This cover protects the encoder at the rear of an industrial servo motor (IP44). Distances z run from the bracket's flat rear face; x and y from the shaft axis.

- Bracket: pilot 40.7 mm across, 2 mm high; M3 threads at x ±15, y 22 and x ±17, y -23.5.
- A 1 mm rubber gasket under the rim wants 0.8 mm when closed.
- Inside: a board 38.6 mm across at z 20 to 21.6. Its socket reaches z 25.8 and takes a plug from above at x -1, z 23.7.
- A cable block, 32 x 24 mm, seals on a flat at y 27, centred at z 27.25. Its M3 screws go 5 mm deep at x 11, z 20 and 34.5, and x -11, z 20.
- Screws that reach the inside are sealed: the cover's upper pair by a washer 6.4 mm across and 1 mm thick under each head (5.5 mm across, 2 mm high), the block's by sealant on their threads.
- Length available: 60 mm.
- 20,000 a year.

The shape is round below for the board and square above for the cable block, which suits a die casting in A380. Walls are 2 to 3 mm, the end 4 mm and the length 40 mm.

Only the top needs a flat across the draft, so it is milled at y 27. A 10 x 7 mm window there passes the plug. Two pads inside the upper corners give the block's screws their thread.

The upper pair of screws runs the whole length from sunk seats in the end. Their pull would bend the pads, so a strut under each carries it down to the bracket. The lower pair holds two short ears, 2.7 mm thick. Struts and ears end in four feet that stand 0.8 mm below the rim: metal meets metal there, and the gasket gets its squeeze. The round inside fits over the pilot with 0.15 mm of play.

The part in CadQuery (millimetres):

```python
"""Encoder cover."""

import math
import cadquery as cq

SQUARE = 100
STOCK = 0.5  # on cast faces that are machined
DRAFT_OUT, DRAFT_IN = 1.5, 3
CAST_R = 1
CLEAR = {2: 2.2, 2.5: 2.9, 3: 3.4, 4: 4.5}
FRAME_AT, FRAME_L = 15, 105
REAR_AT = FRAME_AT + FRAME_L
PLATE_T = 5
DECK_H = 5
DECK_TOP = PLATE_T + DECK_H
SOCKET_X = -1
COVER_AT, COVER_L = REAR_AT + DECK_TOP, 40
COVER_R, COVER_END_R = 23.5, 21.5
COVER_HALF, COVER_END_HALF, COVER_TOP = 20.2, 19.6, 27
COVER_CORNER_R, COVER_BLEND_R, COVER_EDGE_R = 2, 4, 1.3
COVER_WALL, COVER_THIN_WALL, COVER_END_T = 3, 2, 4
COVER_PAD_X, COVER_PAD_Y, COVER_PAD_FROM = 8, 19, 16  # corner pads for the block's screws
COVER_SCREW, COVER_SINK_D, COVER_SINK_L = (15, 22), 7.5, 3
EAR_SCREW, EAR_D, EAR_T, EAR_FOOT_D = (17, -23.5), 8, 3.5, 7
COVER_GAP = 0.8
STRUT_X, STRUT_Y, STRUT_W, STRUT_FOOT = 11, 22.3, 3.6, 2.6  # they carry the long screws' pull down to the bracket
BLOCK_SCREW_X = 11
BLOCK_SCREW_Y = 7.25
ENCODER_BLOCK_AT = 157.25
ENCODER_WINDOW = (SOCKET_X, 3.5, 10, 7)
WINDOW_R = 2.5


def lean(height, angle):
    return height * math.tan(math.radians(angle))


def facing_front(z):
    return cq.Workplane(cq.Plane(origin=(0, 0, z), xDir=(-1, 0, 0), normal=(0, 0, -1)))


def facing_up(x, height, z):
    return cq.Workplane(cq.Plane(origin=(x, height, z), xDir=(1, 0, 0), normal=(0, 1, 0)))


def rounded_rects(points, width, length, radius):
    return cq.Sketch().push(points).rect(width, length).reset().vertices().fillet(radius)


COVER_SCREWS = [(side * COVER_SCREW[0], COVER_SCREW[1]) for side in (-1, 1)]
EAR_SCREWS = [(side * EAR_SCREW[0], EAR_SCREW[1]) for side in (-1, 1)]
BLOCK_SCREWS = [(BLOCK_SCREW_X, -BLOCK_SCREW_Y), (BLOCK_SCREW_X, BLOCK_SCREW_Y), (-BLOCK_SCREW_X, BLOCK_SCREW_Y)]


def window_outline(window, height, z):
    """On the face under a block whose middle is at z."""
    x, y, width, length = window
    return facing_up(x, height, z - y).placeSketch(rounded_rects([(0, 0)], width, length, WINDOW_R))


def cover_outline(z, radius, half, top, corner=COVER_CORNER_R, blend=COVER_BLEND_R):
    """Round below and square above."""
    # the blend touches the side at blend_y and the circle at (touch_x, touch_y)
    blend_y = math.sqrt((radius + blend) ** 2 - (half + blend) ** 2)
    touch_x = (half + blend) * radius / (radius + blend)
    touch_y = blend_y * radius / (radius + blend)
    return (
        cq.Workplane("XY", origin=(0, 0, z))
        .moveTo(half, top - corner)
        .lineTo(half, blend_y)
        .tangentArcPoint((touch_x, touch_y), relative=False)
        .threePointArc((0, -radius), (-touch_x, touch_y))
        .tangentArcPoint((-half, blend_y), relative=False)
        .lineTo(-half, top - corner)
        .tangentArcPoint((-half + corner, top), relative=False)
        .lineTo(half - corner, top)
        .tangentArcPoint((half, top - corner), relative=False)
        .close()
        .val()
    )


def cover_room():
    """The inside of the cover, with its corner pads and their struts."""
    end = COVER_L - COVER_END_T
    taper = lean(end - COVER_GAP, DRAFT_OUT)
    sizes = (COVER_R - COVER_WALL, COVER_HALF - COVER_THIN_WALL, COVER_TOP - COVER_THIN_WALL)
    room = cq.Workplane(obj=cq.Solid.makeLoft(
        [cover_outline(COVER_GAP, *sizes, 2), cover_outline(end, *(size - taper for size in sizes), 2)], True
    ))
    room = room.faces(">Z").edges().fillet(CAST_R)
    pads = (
        facing_front(COVER_L)
        .placeSketch(rounded_rects([(side * (COVER_PAD_X + 10), COVER_PAD_Y + 5) for side in (-1, 1)], 20, 10, 2))
        .extrude(COVER_L - COVER_PAD_FROM, taper=DRAFT_OUT)
    )
    struts = (
        facing_front(COVER_PAD_FROM)
        .placeSketch(rounded_rects(
            [(side * STRUT_X, STRUT_Y + STRUT_W / 2) for side in (-1, 1)], STRUT_W, 2 * STRUT_W, 0.6
        ))
        .extrude(COVER_PAD_FROM - COVER_GAP, taper=DRAFT_OUT)
    )
    return room.cut(pads).cut(struts)


def cover_casting():
    """The cover as it leaves the die, parted at its rim."""
    draft = COVER_HALF - COVER_END_HALF
    casting = cq.Workplane(obj=cq.Solid.makeLoft([
        cover_outline(COVER_GAP, COVER_R, COVER_HALF, COVER_TOP + STOCK / 2 + draft),
        cover_outline(COVER_L, COVER_END_R, COVER_END_HALF, COVER_TOP + STOCK / 2),
    ], True))
    casting = casting.faces(">Z").edges().fillet(COVER_EDGE_R)
    for x, y in EAR_SCREWS:
        ear = (
            cq.Workplane("XY", origin=(0, 0, COVER_GAP))
            .pushPoints([(0.85 * x, 0.85 * y)])
            .slot2D(0.3 * math.hypot(x, y) + EAR_D, EAR_D, math.degrees(math.atan2(y, x)))
            .extrude(EAR_T - COVER_GAP, taper=DRAFT_IN)
        )
        casting = casting.union(ear)
    casting = casting.cut(cover_room())
    # four feet set the gasket's squeeze
    ear_feet = facing_front(COVER_GAP).pushPoints(EAR_SCREWS).circle(EAR_FOOT_D / 2).extrude(COVER_GAP, taper=10)
    strut_feet = (
        facing_front(COVER_GAP)
        .placeSketch(rounded_rects([(side * STRUT_X, STRUT_Y) for side in (-1, 1)], STRUT_FOOT, STRUT_FOOT, 0.3))
        .extrude(COVER_GAP, taper=DRAFT_IN)
    )
    return casting.union(ear_feet).union(strut_feet)


block_face = facing_up(0, COVER_TOP, ENCODER_BLOCK_AT - COVER_AT)  # milled face under the block
cover = (
    cover_casting()
    .cut(block_face.box(SQUARE, SQUARE, 2, centered=(True, True, False)))
    .copyWorkplane(block_face)
    .pushPoints(BLOCK_SCREWS)
    .hole(3, COVER_TOP - COVER_PAD_Y)
    .cut(window_outline(ENCODER_WINDOW, COVER_TOP, ENCODER_BLOCK_AT - COVER_AT).extrude(-2 * COVER_WALL))
    .copyWorkplane(cq.Workplane("XY", origin=(0, 0, COVER_L)))
    .pushPoints(COVER_SCREWS)
    .cboreHole(CLEAR[3], COVER_SINK_D, COVER_SINK_L, COVER_L)
    .copyWorkplane(cq.Workplane("XY", origin=(0, 0, EAR_T)))
    .pushPoints(EAR_SCREWS)
    .hole(CLEAR[3], EAR_T)
)

result = cover
```
